A small pin is wanted that passes the push of a coil spring to an adjusting ring. Measure from the spring's end at the normal setting: the ring's seat, a round dimple of 10 mm radius, lies 20.05 mm away. The pin moves in a stepped hole, 8.4 mm wide up to 9.3 mm from the datum and 5.2 mm from there on. It follows the ring by 6 mm outward and 0.75 mm inward. The spring is 8 mm outside and 5.4 mm inside, and pushes with 40 to 102 N. When the ring turns, the pin's tip slides over hard steel from dimple to dimple. Each brake has four, so 12,000 are needed a year.

A headed pin at 12,000 a year is a job for cold heading, here from C10C wire, with nothing left to turn. Case hardening then protects the tip, which slides under load.

The stem is 5 mm thick, with 0.2 mm of play in the narrow hole. The spring is wider than the stem, so the foot spreads to a flat head of 8.2 mm. The head also runs in the wide hole, so the pin is guided at two places and can't tip beyond its play. It is 2.5 mm high, which leaves 6.8 mm up to the step, enough for the 6 mm of travel.

The whole pin is 20.05 mm long. Its tip is crowned to 8 mm radius, tighter than the dimple's 10 mm, so it touches at the middle and climbs out smoothly when the ring turns.

The model, in CadQuery:

```python
"""Plunger."""

from math import sqrt
import cadquery as cq

shield_h = 33
plate_t = 2
lining_t = 3
carrier_t = 4
armature_t = 7
air_gap = 0.3
housing_h = 36
boss_h = 7
spring_fitted = 24
plunger_d = 5
plunger_head_d = 8.2
plunger_head_h = 2.5
plunger_crown = 8
ring_in = 0.5
detent = 0.25
rotor_z = shield_h + plate_t + lining_t
armature_z = rotor_z + carrier_t + lining_t
spring_z = armature_z + armature_t
pole_z = spring_z + air_gap
boss_z = housing_h + boss_h
ring_z = pole_z + boss_z + ring_in
plunger_length = ring_z + detent - spring_z - spring_fitted

stem = plunger_d / 2
shoulder = plunger_length - plunger_crown + sqrt(plunger_crown ** 2 - stem ** 2)

result = (
    cq.Workplane("XZ")
    .lineTo(plunger_head_d / 2, 0)
    .lineTo(plunger_head_d / 2, plunger_head_h)
    .lineTo(stem, plunger_head_h)
    .lineTo(stem, shoulder)
    .radiusArc((0, plunger_length), -plunger_crown)
    .close()
    .revolve(360, (0, 0, 0), (0, 1, 0))
    .edges("%CIRCLE")
    .filter(lambda e: e.Center().z < plunger_head_h + 0.1)
    .fillet(0.3)
)
```
